Design the right-hand side rail, as seen from the front, of a wheeled stand that carries a small belt conveyor. Measured from the rail's front end, it butts against the back of a front cross member at 0. A rear cross member, 30 mm wide, meets its inner face from 988 to 1,018 mm. Both members are 40 mm high.

Angle brackets in the inside corners need 4.8 mm rivets 18 and 38 mm from each member, the first at mid height, the second 10 mm below it at the front and 10 mm above it at the rear. Parts screw to the underside with M8 at 18, 220, 483 and 1,003 mm; those at 220 and 483 mm each hang 150 N on the rail. The legs stand 50 mm ahead of its front end and 20 mm beyond its rear end. Indoor use with some oil; 300 a year.

The rail is a beam on two legs 1,088 mm apart. The front leg's share is 189 N, so the moment at the 483 mm screw is 189 × 533 − 150 × 263 = 61 N m.

I use 30 x 40 x 2 mm rectangular tube in S355, as high as the cross members so that the corners are flush. At the worst hole about 2.2 cm³ of section modulus remains, which gives 28 MPa.

A 2 mm wall is too thin for a useful M8 thread, so the underside takes four blind rivet nuts. Their holes are 11.2 mm for an 11 mm nut, which leaves room for powder coat, with a small countersink for the head. The rivet holes are 5 mm and go through the inner wall only. The tube is sawn to 1,018 mm and drilled in a jig, with no bending or welding, so it stays straight.

CAD program (FreeCAD, mm):

```python
"""Right rail, as seen from the front.

The origin is on the tube's axis, midway between the cross members: the front end is at x = -494.
x runs to the rear, y to the inner face and z up.
"""

import FreeCAD as App
import Part
from FreeCAD import Vector

RIVET_HOLE = 5
POINT = 0.3  # length of a drill's point, in diameters
RIVNUT_D = 11
RIVNUT_HEAD = 12
COAT = 0.2  # room for the powder coat
WALL, INSIDE_R = 2, 1
RAIL_W, RAIL_H = 30, 40
INNER_X = 494
MEMBER_X, OUTER_X = INNER_X + RAIL_W / 2, INNER_X + RAIL_W
RIVETS_B = [(18, 0), (38, 10)]  # from the corner, and off the middle: above it at the rear, below it at the front
STRAP_PITCH = 33
HANGER_XS = (-274, -11)


def sunk(normal, points, d, depth, head=0):
    """Holes into a face: mouth, outward normal, diameter, depth, countersink."""
    return [(point, normal, d, depth, head) for point in points]


def rivet_holes(normal, points):
    return sunk(normal, points, RIVET_HOLE, 3 * WALL)


def rivnut_holes(points):
    return sunk(Vector(0, 0, -1), [Vector(x, y, -RAIL_H / 2) for x, y in points],
                RIVNUT_D + COAT, 4 * WALL, RIVNUT_HEAD + COAT)


def drill(shape, holes):
    for point, normal, d, depth, head in holes:
        inward = normal * -1
        shape = shape.cut(Part.makeCylinder(d / 2, depth, point, inward))
        shape = shape.cut(Part.makeCone(d / 2, 0, POINT * d, point + inward * depth, inward))
        if head:
            shape = shape.cut(Part.makeCone(head / 2, 0, head / 2, point, inward))
    return shape


def rounded_bar(w, h, start, end, radius):
    """Bar along x, with its long edges rounded."""
    bar = Part.makeBox(end - start, w, h, Vector(start, -w / 2, -h / 2))
    return bar.makeFillet(radius, [e for e in bar.Edges if e.BoundBox.XLength > 1])


def tube(w, h, start, end, wall=WALL):
    outside = rounded_bar(w, h, start, end, wall + INSIDE_R)
    inside = rounded_bar(w - 2 * wall, h - 2 * wall, start, end, INSIDE_R)
    return outside.cut(inside)


RAIL_NUTS = [(x, 0) for x in (STRAP_PITCH - MEMBER_X, *HANGER_XS, MEMBER_X)]
RAIL_HOLES = rivnut_holes(RAIL_NUTS) + rivet_holes(
    Vector(0, 1, 0), [Vector(e * (INNER_X - d), RAIL_W / 2, e * z) for e in (1, -1) for d, z in RIVETS_B])

rail = drill(tube(RAIL_W, RAIL_H, -INNER_X, OUTER_X), RAIL_HOLES)

result = rail
Part.show(result)
```
